Two flat rectifier transistors on a 2 mm circuit board lose 7.4 W together. We want a sink that draws this heat from the copper next to them into air moving at about 4 m/s, and stays within 60 K of that air.

The board has three slots in line for it, each 9 x 1.2 mm with round ends, 14 mm apart; the middle slot and the board's top are the datum. The slots lie along the airflow and are soldered from below. Components up to 3 mm high cover the board on one side of the slots. On that same side a bare output bar stands 10.9 mm from the slots' line; keep 3 mm from it. The roof insulation is 32 mm above the board. The sink is live at about 100 V. Two go into every unit: 200,000 a year.

The sink must take solder and carry heat up from its feet, so it is 1 mm copper, blanked, folded on a multi-slide and tinned. Aluminium would not solder in the same process.

Three legs, 8 mm wide, pass through the slots and stand 1.2 mm out below for the solder. The wall above them is 38 mm long and 28 mm high. It then folds over by 7 mm and hangs down again to 4 mm above the board, clear of the components. This nearly doubles the surface on the same strip of board and leaves a 6 mm channel for the air.

Both faces together have about 57 x 38 x 2 = 4,300 mm². At 40 W/m²K, 7.4 W warms them by some 43 K on average. But the heat must travel along 57 mm of 1 mm copper, which makes the surface only about 82% effective, so the foot of the wall runs at 43 / 0.82 = 52 K. The legs add nearly 2 K. That leaves some 6 K of the 60 K, which a test must confirm. The outer face lies 7.5 mm from the slots' line, 3.4 mm from the bar, but only while the sink stands upright. Its weight hangs on the bar's side, and 0.2 mm of play in the 2 mm deep slots lets it lean by 1 in 10. At the bar's top edge, 15.5 mm above the board, that is 1.5 mm and leaves only 1.9 mm. A jig must therefore hold the outer face within 0.4 mm of its place until the solder has set. Inside bend radii are 1 mm, one thickness.

CAD program (FreeCAD, mm):

```python
"""Rectifier heat sink. The wall with the legs stands on x = 0."""

import FreeCAD as App
import Part
from FreeCAD import Vector

BOARD_T = 2
FIN_T, FIN_L, FIN_H, FIN_SPAN, FIN_LIFT, FIN_LEG, FIN_LEG_PITCH, FIN_LEGS = 1, 38, 28, 7, 4, 8, 14, 3
LEAD_L = BOARD_T + 1.2

half = FIN_T / 2
top = FIN_H - FIN_T


def edges_at(shape, direction, z):
    """Edges parallel to direction at height z."""
    return [
        e for e in shape.Edges
        if abs(e.CenterOfMass.z - z) < 1e-6
        and e.tangentAt(e.FirstParameter).cross(direction).Length < 1e-6
    ]


X = Vector(1, 0, 0)
Y = Vector(0, 1, 0)

# Sheet folded over the top, with inside radii of FIN_T
profile = [
    (-half, 0),
    (-half, FIN_H),
    (FIN_SPAN + half, FIN_H),
    (FIN_SPAN + half, FIN_LIFT),
    (FIN_SPAN - half, FIN_LIFT),
    (FIN_SPAN - half, top),
    (half, top),
    (half, 0),
]
points = [Vector(x, -FIN_L / 2, z) for x, z in profile]
sink = Part.Face(Part.makePolygon(points + points[:1])).extrude(Y * FIN_L)
sink = sink.makeFillet(FIN_T, edges_at(sink, Y, top))
sink = sink.makeFillet(2 * FIN_T, edges_at(sink, Y, FIN_H))

# Legs under the wall, with rounded tips
legs = []
for i in range(FIN_LEGS):
    y = (i - (FIN_LEGS - 1) / 2) * FIN_LEG_PITCH
    leg = Part.makeBox(FIN_T, FIN_LEG, LEAD_L, Vector(-half, y - FIN_LEG / 2, -LEAD_L))
    legs.append(leg.makeFillet(FIN_T / 2, edges_at(leg, X, -LEAD_L)))
sink = sink.multiFuse(legs).removeSplitter()

result = sink
Part.show(result)
```
